Between a servo's gear case and its top cover lies a deck that holds the lower bearings. It rests at z = 0 in a 17.5 mm deep recess of the case, 91.7 × 41 mm with cropped corners, and reaches into a matching 2.5 mm recess of the cover. All bearings are on the centre line: at x −25.35 two of 28 × 7 mm with a 0.2 shim, from z 1.6 (3.0 kN); at x 27.4 one of 28 × 7, from 6.1 (1.5 kN); at x 3.4 a closed needle cup, 16 × 10, from 5.8 (3.9 kN); and at x 6.1 one of 16 × 5 that enters from below (0.48 kN). A 38.25 mm wheel turns over the needle cup from z 16.3 up, and a 36 mm wheel turns 0.5 mm under the deck at x 27.4. The case has 4 mm dowel holes at x −37.5, y ±13.4, the cover at x 34, y ±16.5; the case also has M3 threads at x −13.8, y ±16.5. Build rate: 400 a year.

Gear centres depend on this part, so the outline, three of the four bearing places and all dowel holes are milled from above in one set-up. Only the small bearing's seat is cut from the back. The material is 6061-T6, left bare.

At 19.9 mm thick the deck all but fills both recesses, and with 0.04 mm of play per side it pilots case and cover to each other. Dowels then fix each more closely. In height the deck has 0.1 mm of play: the recesses are 17.5 + 2.5 = 20 mm deep, and a deck of the full 20 mm would hold the cover off the case as soon as it came out slightly too thick. The 0.1 mm allows each of the three heights an error of 0.03 mm.

The 38.25 mm wheel is sunk into a well 4.1 mm deep, between x −17 and 23.5. The well's floor is level with the top of the output bearings, so it can overlap their seat without uncovering them.

The tightest place is under the needle cup. The small bearing lies almost below it, 2.7 mm to one side, and only a 0.8 mm ledge parts the two seats. Two M3 screws in the well hold the deck down.

The part in build123d (millimetres):

```python
"""Gear deck. Carries the lower bearings, and is the pilot between middle case and top cover"""

import math
from typing import NamedTuple
from build123d import *

LENGTH = 98.7
WIDTH = 48
END, SIDE = LENGTH / 2, WIDTH / 2
LEAD_IN = 0.4
SLIT_SIDE = 76
SLIT_END = 24
WALL = 3.5
ROOM_R = 5.5
PILOT_PLAY = 0.04
PRESSURE_ANGLE = 25


class Gear(NamedTuple):
    module: float
    teeth: int
    shift: float
    tip_d: float  # leaves a land of 0.35 module or more
    backlash: float = 0.03  # this gear's half of its mesh's; the teeth stay as hardened, and run free in a cold case

    @property
    def pitch_d(self):
        return self.module * self.teeth

    @property
    def base_d(self):
        return self.pitch_d * math.cos(math.radians(PRESSURE_ANGLE))

    @property
    def root_d(self):
        return self.module * (self.teeth - 2.5 + 2 * self.shift)

    def half_tooth(self, r):
        """Half the angle that a tooth spans at radius r, in degrees."""
        a = math.radians(PRESSURE_ANGLE)
        b = math.acos(min(1, self.base_d / 2 / r))
        thick = self.module * (math.pi / 2 + 2 * self.shift * math.tan(a)) - self.backlash
        return math.degrees(thick / self.pitch_d + math.tan(a) - a - math.tan(b) + b)


class Bearing(NamedTuple):
    bore: float
    outside: float
    wide: float
    land: float  # outside of the inner ring
    shoulder: float  # inside of the seat's floor, which bears on the outer ring only
    press: float

    @property
    def seat(self):
        return round(self.outside - self.press, 3)

    @property
    def ball_d(self):
        return 0.3 * (self.outside - self.bore)


class Cup(NamedTuple):
    """A drawn-cup needle bearing, which runs on the hardened shaft."""
    bore: float
    outside: float
    wide: float
    end: float  # thickness of a closed end
    press: float

    @property
    def seat(self):
        return round(self.outside - self.press, 3)


def centre_distance(pinion, wheel):
    return round((pinion.pitch_d + wheel.pitch_d) / 2, 2)


FIRST_PINION, SECOND_WHEEL = Gear(0.6, 12, 0.5, 8.8), Gear(0.6, 59, -0.5, 36)
SECOND_PINION, THIRD_WHEEL = Gear(0.8, 13, 0.6, 12.65), Gear(0.8, 47, -0.6, 38.25)
THIRD_PINION, OUTPUT_WHEEL = Gear(1.25, 13, 0.6, 19.8), Gear(1.25, 33, -0.6, 42.25)
OUTPUT_X = SIDE - END
THIRD_X = OUTPUT_X + centre_distance(THIRD_PINION, OUTPUT_WHEEL)
SECOND_X = THIRD_X + centre_distance(SECOND_PINION, THIRD_WHEEL)
FIRST_X = SECOND_X - centre_distance(FIRST_PINION, SECOND_WHEEL)
PRESS = 0.02
DECK_Z, DECK_T = 73.6, 19.9  # 0.1 less than both recesses together, so that the cover closes on the case
DECK_TOP_Z = DECK_Z + DECK_T
WELL_Z, WELL_XS = 89.4, (-17, 23.5)  # the deck's floor under the third wheel
OUTPUT_Z = 75.2
SECOND_BEARING_Z = 79.7
BK1210 = Cup(12, 16, 10, 1.7, 0.025)
B6902 = Bearing(15, 28, 7, 19.2, 24, 0.02)
B625 = Bearing(5, 16, 5, 8.5, 10, 0.015)
LOW_CUP_Z = WELL_Z - BK1210.wide
THREADS = {2.5: (0.45, 2.7, 4.5, 2), 3: (0.5, 3.4, 5.5, 2.5), 4: (0.7, 4.3, 7, 3), 6: (1, 6.6, 10, 5)}
DECK_SCREW, DECK_SCREW_AT = (3, 25), (-13.8, 16.5)
DOWEL_D = 4
DOWEL_DRILL = 3.8
DRILL_POINT = 140
REAMER_ROOM = 0.7
CASE_DOWEL_AT = (-37.5, 13.4)
DECK_DOWEL_AT, DECK_DOWEL_Z = (34, 16.5), DECK_Z + 10  # from the deck into the top cover, which they guide before any journal enters
DOWN = (Align.CENTER, Align.CENTER, Align.MAX)


def pair(x, y):
    return [(x, -y), (x, y)]


DECK_SCREWS, CASE_DOWELS, DECK_DOWELS = pair(*DECK_SCREW_AT), pair(*CASE_DOWEL_AT), pair(*DECK_DOWEL_AT)
LOWER_SEATS = ((OUTPUT_X, B6902, OUTPUT_Z), (SECOND_X, B6902, SECOND_BEARING_Z))


def octagon_corners(inset, diagonal=None):
    """The case's outline with its corners cropped, set in from the outside."""
    nx, ny = SIDE - SLIT_END / 2, END - SLIT_SIDE / 2
    reach = nx * END + ny * SLIT_END / 2 - math.hypot(nx, ny) * (inset - 0.2 if diagonal is None else diagonal)
    x, y = END - inset, SIDE - inset
    xs, ye = (reach - ny * y) / nx, (reach - nx * x) / ny
    return [(x, ye), (xs, y), (-xs, y), (-x, ye), (-x, -ye), (-xs, -y), (xs, -y), (x, -ye)]


def octagon(inset, r=0, diagonal=None):
    with BuildSketch() as sketch:
        Polygon(*octagon_corners(inset, diagonal), align=None)
        if r:
            fillet(sketch.vertices(), r)
    return sketch.sketch


def room(inset=0):
    return octagon(WALL + inset, ROOM_R)


def hole(d, deep, lead_in=0):
    """A hole down from z = 0, with its chamfer."""
    with BuildPart() as tool:
        Cylinder(d / 2, deep, align=DOWN)
        if lead_in:
            Cone(d / 2, d / 2 + lead_in, lead_in, align=DOWN)
    return tool.part


def drilled(d, deep):
    """A blind hole down from z = 0 that ends in the drill's point."""
    with BuildPart() as tool:
        Cylinder(d / 2, deep, align=DOWN)
        with Locations((0, 0, -deep)):
            Cone(0, d / 2, d / 2 / math.tan(math.radians(DRILL_POINT / 2)), align=DOWN)
    return tool.part


def reamed(d, deep):
    """A blind reamed hole down from z = 0, with the drilled hole under it."""
    with BuildPart() as tool:
        Cylinder(d / 2, deep, align=DOWN)
        add(drilled(DOWEL_DRILL, deep + REAMER_ROOM))
    return tool.part


def sink(tool, places, z, below=False):
    """Copies of a hole at each place, entering at height z from above or from below."""
    return [Location((x, y, z), (180 * below, 0, 0)) * tool for x, y in places]


def prism(outline, z0, z1):
    with BuildPart() as tool:
        with BuildSketch(Plane.XY.offset(z0)):
            add(outline)
        extrude(amount=z1 - z0)
    return tool.part


with BuildPart() as deck:
    add(prism(room(PILOT_PLAY), 0, DECK_T))
    chamfer(deck.edges().group_by(Axis.Z)[0] + deck.edges().group_by(Axis.Z)[-1], LEAD_IN)
    for x, b, floor in LOWER_SEATS:
        add(sink(hole(b.seat, DECK_TOP_Z - floor, LEAD_IN), [(x, 0)], DECK_T), mode=Mode.SUBTRACT)
        add(sink(hole(b.shoulder, DECK_T), [(x, 0)], DECK_T), mode=Mode.SUBTRACT)
    # The well of the third wheel, its lower cup, and under that the first gear's upper bearing
    with BuildSketch(Plane.XY.offset(DECK_T)):
        with Locations((sum(WELL_XS) / 2, 0)):
            Rectangle(WELL_XS[1] - WELL_XS[0], WIDTH)
    extrude(amount=WELL_Z - DECK_TOP_Z, mode=Mode.SUBTRACT)
    add(sink(hole(BK1210.seat, BK1210.wide, LEAD_IN), [(THIRD_X, 0)], WELL_Z - DECK_Z), mode=Mode.SUBTRACT)
    add(sink(hole(B625.seat, B625.wide, LEAD_IN), [(FIRST_X, 0)], 0, True), mode=Mode.SUBTRACT)
    add(sink(hole(B625.shoulder, LOW_CUP_Z - DECK_Z), [(FIRST_X, 0)], 0, True), mode=Mode.SUBTRACT)
    # Dowel and screw holes
    add(sink(hole(DOWEL_D + PRESS, DECK_T), CASE_DOWELS, DECK_T), mode=Mode.SUBTRACT)
    add(sink(reamed(DOWEL_D - PRESS, DECK_TOP_Z - DECK_DOWEL_Z), DECK_DOWELS, DECK_T), mode=Mode.SUBTRACT)
    add(sink(hole(THREADS[DECK_SCREW[0]][1], DECK_T), DECK_SCREWS, DECK_T), mode=Mode.SUBTRACT)

result = deck.part
```
